Between a press ram and the work sits a replaceable pressing face that takes up to 103 kN and must not let oily bushes, bearings or drifts slide sideways. The ram's rod is 40 mm in diameter, with a flat end 38 mm across and a 20 mm hole in it; going up from that end, a tapped M6 cross hole is at 10 mm, and a screw head hangs in the hole from 19 mm upward. With the press's bed in its top position and the ram fully out, the rod's end is still 16 mm above the support plates, which this part has to reach. One is needed per press, 2,000 a year.

The saddle is turned from C45, serrated, then hardened, because its face meets hard bearing rings.

The disc is 42 mm across, so it covers the rod's whole end, and 18 mm thick, so it reaches the support plates with 2 mm to spare. Force passes from its flat shoulder to the rod's end: 103,000 N / 814 mm² = 127 MPa.

The spigot only locates. It is 19.8 mm in diameter and 17 mm long, which keeps it 2 mm short of the screw head, so it never carries the load. A neck, 16 mm in diameter and 7 mm wide, is centred 10 mm up. The M6 set screw sits in it, so the saddle cannot drop off, and comes out again when the face is worn.

Seven V-grooves each way, 5 mm apart and 0.8 mm deep, give the face its grip. They leave lands about 3.4 mm square, which carry roughly 103,000 N / 605 mm² = 170 MPa.

The model, in FreeCAD:

```python
"""Saddle."""

import FreeCAD as App
import Part
from FreeCAD import Vector

SADDLE_D = 42
SADDLE_H = 18
SET_SCREW_Z = 10
STUB_D = 20
STUB_L = 17
STUB_NECK = 16
STUB_NECK_L = 7
SERRATION_PITCH, SERRATION_DEPTH, SERRATIONS = 5, 0.8, 7


def turned(*points):
    """A solid of revolution about z from (diameter, z) points."""
    outline = [(0, points[0][1]), *[(d / 2, z) for d, z in points], (0, points[-1][1])]
    wire = Part.makePolygon([Vector(x, 0, z) for x, z in outline + outline[:1]])
    return Part.Face(wire).revolve(Vector(0, 0, 0), Vector(0, 0, 1), 360)


def saddle_blank():
    stub = STUB_D - 0.2
    neck_bottom = SET_SCREW_Z - STUB_NECK_L / 2
    neck_top = neck_bottom + STUB_NECK_L
    return turned(
        (SADDLE_D - 2, -SADDLE_H), (SADDLE_D, 1 - SADDLE_H), (SADDLE_D, -1), (SADDLE_D - 2, 0),
        (stub, 0), (stub, neck_bottom), (STUB_NECK, neck_bottom),
        (STUB_NECK, neck_top), (stub, neck_top), (stub, STUB_L - 1), (stub - 2, STUB_L),
    )


def serration(x):
    """A square bar along y, on edge, centred on the underside."""
    r = SERRATION_DEPTH
    corners = [(x + r, -SADDLE_H), (x, r - SADDLE_H), (x - r, -SADDLE_H), (x, -r - SADDLE_H)]
    wire = Part.makePolygon([Vector(px, -SADDLE_D, pz) for px, pz in corners + corners[:1]])
    return Part.Face(wire).extrude(Vector(0, 2 * SADDLE_D, 0))


saddle = saddle_blank()

# serrations, both ways
bars = [serration((i - (SERRATIONS - 1) / 2) * SERRATION_PITCH) for i in range(SERRATIONS)]
saddle = saddle.cut(bars)
saddle = saddle.cut([bar.rotated(Vector(0, 0, 0), Vector(0, 0, 1), 90) for bar in bars])

result = saddle
Part.show(result)
```
